- Insulates the coils from the iron at both ends of a stator stack and guides the wire during winding.
- Datum: the stack's end face and axis, with a tooth at 90° and every 30°.
- Stack: teeth 3.8 mm wide, bore 33.2, slots from 17.4 to 25.2 mm out. Three 1.5 mm holes on a 52 mm circle at 30°, 150° and 270°.
- Slot liners of 0.25 mm film stand 1 mm out of the stack.
- Coils: 0.53 mm wire, from 17.65 to 24.95 mm out. They stand 3.6 mm above the stack at the inner end and 5.5 mm at the outer. Nothing else holds the part while the needle pulls.
- At one end, 24 terminal pins of 0.8 mm stand 25.9 mm out along each tooth and 2.5 mm to either side. A circuit board lies on the part 5.8 mm above the stack.
- The housing's bore round it is 55 mm at one end.
- Class F winding, potted later; 40,000 a year.

One ring over all twelve teeth replaces twelve loose caps, and the same moulding serves both ends. PBT with 30% glass stands the winding's heat and grips barbed pins.

Three pegs of 1.59 mm press into the 1.5 mm holes and hold the ring against the needle's pull. Over each tooth lies a saddle 1.8 mm high, rounded at 0.7 mm so that the wire does not kink. Cheeks 4 mm high keep the coil in place on both sides, except for its top 1.5 mm at the rim. There only the board seats, 2.6 mm wide and 0.15 mm behind the coil, keep the upper turns from slipping outward. Rebates 1.1 mm deep underneath take the liners' ends, so film and plastic overlap without a bare gap.

The rim has pin holes 2.6 mm deep, and small seats rise to 5.8 mm for the board. It is 54.6 mm outside, only 0.2 mm from the bore. The gate therefore lies in a pocket 0.7 mm deep, where its stub cannot touch the housing. The tool parts at the stack face, with 0.5° to 1° of draft on rim and cheeks.

CAD program (CadQuery, mm):

```python
"""Tooth insulator. One ring covers all twelve teeth at an end of the stack; three tight pegs hold it there for winding."""

from math import atan2, cos, degrees, hypot, radians, sin, tan
import cadquery as cq

LEAD_IN = 0.3
MOULD_DRAFT = 1
TEETH = 12
TOOTH_PITCH = 360 / TEETH
STATOR_D = 56
STATOR_BORE = 33.2
RIM_NOTCHES = 3
TOOTH_W, SHOE_BACK, YOKE_FACE, SLOT_MOUTH, SLOT_R = 3.8, 17.4, 25.2, 2.2, 0.5
LINER_T = 0.25
PEG_D, PEG_L, PEG_AT, PEG_GRIP = 1.5, 2.5, 26, 0.09
SADDLE_H, SADDLE_R, CHEEK_H, POST_H = 1.8, 0.7, 5.8, 4
INNER_CHEEK, INNER_CHEEK_W, INSULATOR_D, BOARD_SEAT_L, BOARD_SEAT_W = 16.7, 7, 54.6, 1.6, 2.6
GATE_POCKET_W, GATE_POCKET_DEPTH, GATE_POCKET_R = 2.8, 0.7, 0.5
PIN_D = 0.8
PIN_DEPTH = 2.6
PIN_AT = 25.9
PIN_SIDE = 2.5


def polar(r, angle):
    return r * cos(radians(angle)), r * sin(radians(angle))


def lean(height, angle):
    return height * tan(radians(angle))


def on_circle(d, count, start=0):
    return [polar(d / 2, start + 360 * k / count) for k in range(count)]


def both_sides(corners):
    """Corners above the x axis, and their mirror images."""
    return [*corners, *[(x, -y, *radius) for x, y, *radius in reversed(corners) if y]]


TOOTH_ANGLES = [90 + TOOTH_PITCH * k for k in range(TEETH)]
PEG_HOLES = on_circle(2 * PEG_AT, RIM_NOTCHES, -90)
COIL_FROM, COIL_TO = SHOE_BACK + LINER_T, YOKE_FACE - LINER_T
GATE_AT = INSULATOR_D / 2 - GATE_POCKET_DEPTH
PIN_R, PIN_ANGLE = hypot(PIN_AT, PIN_SIDE), degrees(atan2(PIN_SIDE, PIN_AT))
PIN_HOLES = [polar(PIN_R, angle + side * PIN_ANGLE) for angle in TOOTH_ANGLES for side in (-1, 1)]


def beside_slot(out, across):
    """A point of the tooth above the slot that lies on the x axis."""
    return polar(hypot(out, across), TOOTH_PITCH / 2 - degrees(atan2(across, out)))


def slot_corners():
    half = radians(TOOTH_PITCH / 2)
    tip = (SHOE_BACK - SLOT_MOUTH / 2 * sin(half)) / cos(half)
    return both_sides([(STATOR_BORE / 2 - 1, SLOT_MOUTH / 2, 0.3), (tip, SLOT_MOUTH / 2, 0.3), (*beside_slot(SHOE_BACK, TOOTH_W / 2), SLOT_R),
                       (*beside_slot(YOKE_FACE, TOOTH_W / 2), SLOT_R), (YOKE_FACE / cos(half), 0, SLOT_R)])


def liner_rebate():
    """The room under an insulator for the ends of the liners, at the slot on the x axis."""
    depth = SADDLE_H - SADDLE_R
    corners = slot_corners()
    rebate = cq.Workplane("XY").polyline([(x, y) for x, y, _ in corners]).close().extrude(depth)
    for x, y, radius in corners:
        rebate = rebate.edges("|Z").edges(cq.selectors.NearestToPointSelector((x, y, depth / 2))).fillet(radius)
    return rebate


def insulator_form():
    """A rim with a saddle for the wire, an inner cheek and a seat for the board at each tooth."""
    saddle = (
        cq.Workplane("XY")
        .box(COIL_TO - COIL_FROM + 1, TOOTH_W + 2 * LINER_T, SADDLE_H, centered=(True, True, False))
        .edges("|X and >Z")
        .fillet(SADDLE_R)
        .translate(((COIL_FROM + COIL_TO) / 2, 0, 0))
    )
    cheek = (
        cq.Workplane("XY", origin=((INNER_CHEEK - 1 + COIL_FROM) / 2, 0, 0))
        .rect(COIL_FROM - INNER_CHEEK + 1, INNER_CHEEK_W)
        .extrude(POST_H, taper=MOULD_DRAFT / 2)
    )
    tooth = saddle.union(cheek)

    # The inside of the rim is widest at the top
    rim_inside = (COIL_TO + lean(POST_H, MOULD_DRAFT)) / cos(radians(TOOTH_PITCH / 2))
    room = (
        cq.Workplane(cq.Plane(origin=(0, 0, POST_H), xDir=(1, 0, 0), normal=(0, 0, -1)))
        .polyline(on_circle(2 * rim_inside, TEETH, TOOTH_PITCH / 2))
        .close()
        .extrude(POST_H, taper=MOULD_DRAFT)
    )
    form = cq.Workplane(obj=cq.Solid.makeCone(INSULATOR_D / 2, INSULATOR_D / 2 - lean(POST_H, MOULD_DRAFT), POST_H)).cut(room)
    for angle in TOOTH_ANGLES:
        form = form.union(tooth.rotate((0, 0, 0), (0, 0, 1), angle))
    form = form.cut(cq.Workplane(obj=cq.Solid.makeCone(INNER_CHEEK, INNER_CHEEK + lean(POST_H, MOULD_DRAFT), POST_H)))

    board_seats = (
        cq.Workplane("XY", origin=(0, 0, POST_H))
        .polarArray(PIN_AT, 0, 360, TEETH)
        .rect(BOARD_SEAT_L, BOARD_SEAT_W)
        .extrude(CHEEK_H - POST_H, taper=MOULD_DRAFT)
    )
    return form.union(board_seats)


insulator = insulator_form()
rebate = liner_rebate()
for angle in TOOTH_ANGLES:
    insulator = insulator.cut(rebate.rotate((0, 0, 0), (0, 0, 1), angle + TOOTH_PITCH / 2))

pegs = cq.Workplane("XY").pushPoints(PEG_HOLES).circle((PEG_D + PEG_GRIP) / 2).extrude(-PEG_L)
insulator = insulator.union(pegs).edges("<Z").chamfer(LEAD_IN)

pins = cq.Workplane("XY", origin=(0, 0, POST_H)).pushPoints(PIN_HOLES).circle(PIN_D / 2).extrude(-PIN_DEPTH)
insulator = insulator.cut(pins)

# The gate lies in a pocket of the rim, so that its vestige clears the housing's bore
pocket = (
    cq.Workplane("XY", origin=((GATE_AT + STATOR_D / 2) / 2, 0, 0))
    .placeSketch(cq.Sketch().rect(STATOR_D / 2 - GATE_AT, GATE_POCKET_W).vertices("<X").fillet(GATE_POCKET_R))
    .extrude(CHEEK_H, taper=-MOULD_DRAFT)
)
insulator = insulator.cut(pocket)

result = insulator
```
